- Closes the upper side of a wafer saw's cabinet. Left and right openings are alike: 400 a year.
- Datum: x = 0 at the cage's side face, outward; y = 0 at the console's rear, backward; z = 0 at the top edge of the panel below.
- Four magnets, 60 N each, 20 wide and 45 high, have their faces at x = 18.5. Their centres are at y 19 and 486, z 34 and 573.
- A safety switch's 6 mm plunger at y 19, z 159 must be held in to x = 18.5.
- Room: x 1 to 22, y 0 to 515, z 0 to 599.
- The cabinet's back is a sheet with its outer face at y 502.5. Its side ends, at x = 1, are open, so fingers can reach in from behind.
- It comes off by hand, without tools, and carries only its own weight.
- Clean room; wiped often.

The panel must hang true, press a switch and come off by hand, so it needs magnetic steel and no fixings. I use 1.5 mm DC01, laser cut, folded to a tray and powder coated.

The tray is 512 × 593 mm and 18 mm deep, with a flange on all four sides to stiffen the large flat face. Its inner face lies on the magnets and holds in the plunger. The top flange rests on the upper two magnets, so they carry the 4.0 kg (39 N) directly and not by friction. To take the panel off, hook the fingertips of both hands on the inner edge of its rear flange, which stands 9 mm clear of the cabinet's back, and pull outward: the rear two magnets let go first, at about 2 × 60 = 120 N.

The side flanges run full height. The top and bottom ones stop 0.2 mm short of them, so the corners need no weld. With no holes and a symmetrical outline, one piece serves both sides.

The part in FreeCAD (millimetres):

```python
"""Upper panel. Its outer face is at x = 0, its middle at y = 0 and its foot at z = 0; from the brief's datum this origin lies at x 20, y 257, z 4."""

import math

import FreeCAD as App
import Part
from FreeCAD import Vector

X, Y, Z = Vector(1, 0, 0), Vector(0, 1, 0), Vector(0, 0, 1)
back = 538
wall_back = 25
skin = 1.5
panel_depth = 18
upper_foot = 740
upper_top = 1333


def span(middle, size):
    return middle - size / 2, middle + size / 2


def size(pair):
    return pair[1] - pair[0]


def flange(a, b, out, up, leg, t, inset):
    """Folds a sheet that runs toward out by a right angle toward up. a and b are the ends of the sharp outer corner; the bend stops inset short of them."""
    length = (b - a).Length
    along = (b - a) * (1 / length)

    def at(u, v):
        return a + out * u + up * v

    def arc_middle(r):
        return at(-2 * t + r * math.sqrt(0.5), 2 * t - r * math.sqrt(0.5))

    bend = Part.Face(Part.Wire([
        Part.Arc(at(-2 * t, 0), arc_middle(2 * t), at(0, 2 * t)).toShape(),
        Part.LineSegment(at(0, 2 * t), at(-t, 2 * t)).toShape(),
        Part.Arc(at(-t, 2 * t), arc_middle(t), at(-2 * t, t)).toShape(),
        Part.LineSegment(at(-2 * t, t), at(-2 * t, 0)).toShape(),
    ]))
    bend.translate(along * inset)
    side = Part.Face(Part.makePolygon([at(-t, 2 * t), at(0, 2 * t), at(0, leg), at(-t, leg), at(-t, 2 * t)]))
    return [bend.extrude(along * (length - 2 * inset)), side.extrude(along * length)]


def tray(x, y, z, t):
    """A sheet that fills a box and is open toward -X, with a flange on each of the sides. Earlier flanges lap over later ones."""
    gap = 0.2
    short = t + gap
    floor = Part.makeBox(t, size(y) - 4 * t, size(z) - 4 * t, Vector(x[1] - t, y[0] + 2 * t, z[0] + 2 * t))
    flanges = []
    for out, v in ((Y, y[1]), (-Y, y[0])):
        flanges += flange(Vector(x[1], v, z[0]), Vector(x[1], v, z[1]), out, -X, size(x), t, 2 * t)
    for out, w in ((Z, z[1]), (-Z, z[0])):
        a, b = Vector(x[1], y[0] + short, w), Vector(x[1], y[1] - short, w)
        flanges += flange(a, b, out, -X, size(x), t, 2 * t - short)
    return floor.multiFuse(flanges).removeSplitter()


upper_y = (wall_back + 1, back)

result = tray((-panel_depth, 0), span(0, size(upper_y)), (0, upper_top - upper_foot), skin)
Part.show(result)
```
